- Job: a cross frame in a drone's fuselage. It holds the shells in shape, supports the canopy's rear edge and is part of the barrier between fuel bay and electrics.
- Datum: centreline and ground; the frame stands at 1,085 mm behind the nose.
- Shells around it, 1.5 mm thick: outside half width 287 at z 733 (a sharp edge), crown z 826, belly z 385, flat to y ±172.
- It slides from ahead over a floor whose underside is at z 405 and two keels with outer faces at y ±168. Above them the middle must stay open to z 780; a separate wall shuts it later.
- Each side passes a bundle of leads in a 46 mm grommet at y ±222, z 665.
- Petrol vapour and splashes behind it.
- 40 a year.

The frame has to seal at its rim yet pass over floor and keels, so it is a closed ring with one rectangular window, 336.2 wide, from z 404.9 to 781.9. That leaves 0.1 mm for glue at each keel and under the floor.

It is laser-cut from 9 mm plywood, which glues well to wood and shell and gives the canopy's edge a land. The outline follows the shells' inside with 0.15 mm for the bond. At the two sharp side edges it has only a 1.2 mm relief for the glue; a larger one would let vapour past. The canopy lifts off, so from y -260 to 260 the rim has no bond, and a bare gap of 0.15 mm there would let vapour through to the electrics. Along that stretch the outline is therefore 1 mm lower, which leaves at least 1.15 mm for a bead of petrol-proof sealant. Joined to the deck at both ends and left to set on the rim against the waxed canopy, the bead closes the gap.

The ring is narrowest at the window's upper corners, about 14 mm, and has 18 mm under the floor. The 46 mm lead holes leave about 31 mm to the window and 34 mm to the shell. Two-part polyurethane varnish keeps petrol out of the wood; common one-part varnish would soften in it.

The model, in build123d:

```python
"""Front frame, drawn flat: x runs to the right from the centreline, y up from the ground, and z aft from the middle of the plate, which stands 1,085 mm behind the nose."""

import math
from bisect import bisect
from build123d import *

SIDES = (-1, 1)  # left, right
HULL_WALL, BOND = 1.5, 0.15
NOSE_Z, WING_Z, BELLY_Z = 585, 740, 385
SEAM_X = 1135
CONE_X = 1870
FIREWALL_X = 2135
HULL_W, BELLY_W, DECK_FULL, HULL_LEAN, BOW_LEAN, BOW_L = 285, 172, 0.82, 0.08, 0.2, 470
HULL_ROWS = [  # x, half width at the chine, crown, keel, half width of the flat belly
    (0, 4, 589, 581, 1), (30, 42, 618, 541, 8), (60, 80, 646, 503, 18), (110, 138, 690, 458, 40), (180, 205, 746, 420, 72),
    (260, 262, 808, 398, 104), (380, 314, 886, 387, 136), (470, 331, 929, BELLY_Z, 150), (560, 335, 942, BELLY_Z, 159), (680, 329, 923, BELLY_Z, 167),
    (830, 314, 878, BELLY_Z, BELLY_W), (960, 298, 847, BELLY_Z, BELLY_W), (SEAM_X, HULL_W, 823, BELLY_Z, BELLY_W),
    (1400, HULL_W, 820, BELLY_Z, BELLY_W), (1650, HULL_W, 812, BELLY_Z, BELLY_W), (CONE_X, HULL_W, 796, BELLY_Z, BELLY_W)]
CONE_ROWS = [  # x, half width, crown, keel, flat, chine, fullness of the deck
    (1780, HULL_W + 1.5, 802, BELLY_Z - 1.5, BELLY_W + 1.5, WING_Z + 1, DECK_FULL), (CONE_X, HULL_W, 796, BELLY_Z, BELLY_W, WING_Z, DECK_FULL),
    (1950, 276, 787, 395, 162, 724, 0.9), (2050, 247, 773, 432, 135, 685, 0.98), (FIREWALL_X, 212, 758, 480, 105, 652, 0.995)]
RIM_BEVEL = 0.02
GLUE_FILLET = 1.2
CANOPY_X1 = 1095
FIT = 0.1
FRAME_T = 9
KEEL_Y = 168
FLOOR_Z = 405
FRONT_FRAME_X = CANOPY_X1 - 10
CHINE_RELIEF = 12
FRONT_FRAME_TOP = 782
FRAME_WAY_Y = 222
FRAME_WAY_Z = 665
FRAME_WAY_D = 46
BEAD_Y, BEAD_T = 260, 1  # half width of the rim under the canopy, and how far it is lowered for a bead of sealant
CHINE_RISE = math.atan2(WING_Z - NOSE_Z, SEAM_X)


def faired(rows, x):
    """The row at x, on a curve through the rows that never overshoots them."""
    rates = [[(q - p) / (b[0] - a[0]) for p, q in zip(a, b)] for a, b in zip(rows, rows[1:])]
    slopes = [rates[0], *([2 * p * q / (p + q) if p * q > 0 else 0 for p, q in zip(a, b)] for a, b in zip(rates, rates[1:])), rates[-1]]
    k = min(max(bisect([r[0] for r in rows], x) - 1, 0), len(rows) - 2)
    h = rows[k + 1][0] - rows[k][0]
    t = (x - rows[k][0]) / h
    if not 0 <= t <= 1:
        return [v + s * (x - rows[k + (t > 1)][0]) for v, s in zip(rows[k + (t > 1)], slopes[k + (t > 1)])][1:]
    return [(1 + 2 * t) * (1 - t) ** 2 * a + t * (1 - t) ** 2 * h * p + t * t * (3 - 2 * t) * b + t * t * (t - 1) * h * q for a, b, p, q in zip(rows[k], rows[k + 1], slopes[k], slopes[k + 1])][1:]


def steps(a, b, count):
    return [a + (b - a) * k / count for k in range(count + 1)]


def bezier(poles, t):
    return tuple((1 - t) ** 3 * a + 3 * t * (1 - t) ** 2 * b + 3 * t * t * (1 - t) * c + t ** 3 * d for a, b, c, d in zip(*poles))


def both_sides(run):
    """A run from the rim to the flat, the flat, and the run's mirror image."""
    back = [(-u, v) for u, v in run[::-1]]
    return [run, [run[-1], back[0]], back]


def chine_z(x):
    return NOSE_Z + x * math.tan(CHINE_RISE)


def bilge(w, chine, keel, flat, lean=HULL_LEAN):
    h = chine - keel
    return both_sides([bezier([(w, chine), (w - lean * 0.58 * h, chine - 0.58 * h), (flat + 0.7 * (w - flat), keel), (flat, keel)], t) for t in steps(0, 1, 10)])


def arch(w, chine, crown, full=DECK_FULL):
    end = math.asin(full)
    return [[(w * math.sin(a) / full, chine + (crown - chine) * (math.cos(a) - math.cos(end)) / (1 - math.cos(end))) for a in steps(end, -end, 18)]]


def nose_hull_line(x):
    w, _, keel, flat = faired(HULL_ROWS, x)
    return bilge(w, chine_z(x) - BOND, keel, flat, HULL_LEAN + BOW_LEAN * max(1 - x / BOW_L, 0) ** 2)


def nose_deck_line(x):
    w, crown, _, _ = faired(HULL_ROWS, x)
    foot = math.sqrt(1 - DECK_FULL ** 2)
    full = math.sqrt(1 - (foot + (1 - foot) * max(chine_z(x) - WING_Z, 0) / (crown - WING_Z)) ** 2)  # equals DECK_FULL up to SEAM_X, and so at this frame
    return arch(w * full / DECK_FULL, chine_z(x) + BOND, crown, full)


def centre_hull_line(x):
    return bilge(HULL_W, WING_Z - BOND, BELLY_Z, BELLY_W)


def cone_lines(x):
    w, crown, keel, flat, chine, full = faired(CONE_ROWS, x)
    return arch(w, chine, crown, min(full, 0.997)), bilge(w, chine, keel, flat)


def inset(line, x, side, depth, plate=0.0, rim=True):
    """The runs of line(x), moved inward by depth square to the surface, and so that a plate of that thickness fits."""
    runs = line(x)
    points, ahead, behind = ([r[0][0]] + [p for run in r for p in run[1:]] for r in (runs, line(x + 0.05), line(x - 0.05)))
    normals = [(side * (a[1] - b[1]) / math.dist(a, b), side * (b[0] - a[0]) / math.dist(a, b)) for a, b in zip(points, points[1:])]
    moved = []
    for k, p in enumerate(points):
        a, b = normals[max(k - 1, 0)], normals[min(k, len(normals) - 1)]
        size = math.hypot(a[0] + b[0], a[1] + b[1])
        n = ((a[0] + b[0]) / size, (a[1] + b[1]) / size)
        slope = sum((f - g) * m for f, g, m in zip(ahead[k], behind[k], n)) / 0.1
        d = (depth * math.hypot(1, slope) + plate / 2 * abs(slope)) * (2 / size if size < 1.9 else 1)
        moved.append((p[0] + d / n[0], p[1] + side * depth * RIM_BEVEL) if rim and k in (0, len(points) - 1) else (p[0] + d * n[0], p[1] + d * n[1]))
    starts = [sum(len(r) - 1 for r in runs[:k]) for k in range(len(runs))]
    return [moved[s:s + len(r)] for s, r in zip(starts, runs)]


def backward(runs):
    return [run[::-1] for run in runs[::-1]]


def closed(runs, put=lambda u, v: (u, v, 0)):
    """A closed wire through the runs: splines, with straight lines where they are short or don't meet."""
    edges = []
    for run, following in zip(runs, runs[1:] + runs[:1]):
        points = [Vector(put(*p)) for p in run]
        edges.append(Edge.make_line(*points) if len(run) == 2 else Edge.make_spline(points, parameters=list(range(len(run)))))
        if math.dist(run[-1], following[0]) > 1e-6:
            edges.append(Edge.make_line(points[-1], put(*following[0])))
    return Wire(edges)


def cone_section(x, depth, plate=0.0):
    """Deck and bilge of the tail cone, which meet in the chine."""
    ring = lambda s: cone_lines(s)[0] + backward(cone_lines(s)[1]) + [cone_lines(s)[0][0][:2]]
    runs = inset(ring, x, 1, depth, plate, rim=False)[:-1]
    corner = (-runs[0][-1][0], runs[0][-1][1])
    runs[0][0] = runs[-1][-1] = corner
    return runs


def frame_face(x, thickness, relief=CHINE_RELIEF):
    """The room inside the fuselage at x, with a relief at each chine."""
    if x > CONE_X - thickness:
        runs = cone_section(x, HULL_WALL + (BOND if x > CONE_X else FIT / 2), thickness)
    elif x > SEAM_X:
        runs = inset(centre_hull_line, x, -1, HULL_WALL + FIT)
    else:
        runs = inset(nose_deck_line, x, 1, HULL_WALL + BOND, thickness) + backward(inset(nose_hull_line, x, -1, HULL_WALL + BOND, thickness))
    y, z = runs[0][0]
    return Face(closed(runs)).cut(*(Pos(hand * y, z) * Face(Wire.make_circle(relief)) for hand in SIDES))


def discs(spots):
    return [Pos(x, y) * Face(Wire.make_circle(d / 2)) for x, y, d in spots]


x = FRONT_FRAME_X
top = FRONT_FRAME_TOP
thickness = FRAME_T
tight = True

with BuildSketch() as bead:  # what the rim gives up to the bead under the canopy
    with Locations((0, WING_Z)):
        Rectangle(2 * BEAD_Y, 100, align=(Align.CENTER, Align.MIN))
    add(Face(closed(inset(nose_deck_line, x, 1, HULL_WALL + BOND + BEAD_T, thickness))), mode=Mode.SUBTRACT)

with BuildPart() as frame:
    with BuildSketch():
        add(frame_face(x, thickness, GLUE_FILLET if tight else CHINE_RELIEF))
        add(bead.sketch, mode=Mode.SUBTRACT)
        with Locations((0, FLOOR_Z - FIT)):
            Rectangle(2 * KEEL_Y + 2 * FIT, top - FLOOR_Z, align=(Align.CENTER, Align.MIN), mode=Mode.SUBTRACT)
        if tight:
            add(discs([(s * FRAME_WAY_Y, FRAME_WAY_Z, FRAME_WAY_D) for s in SIDES]), mode=Mode.SUBTRACT)
        else:
            with Locations(*((s * FRAME_WAY_Y, 620) for s in SIDES)):
                SlotOverall(170, 52, rotation=90, mode=Mode.SUBTRACT)
    extrude(amount=thickness / 2, both=True)

result = frame.part
```
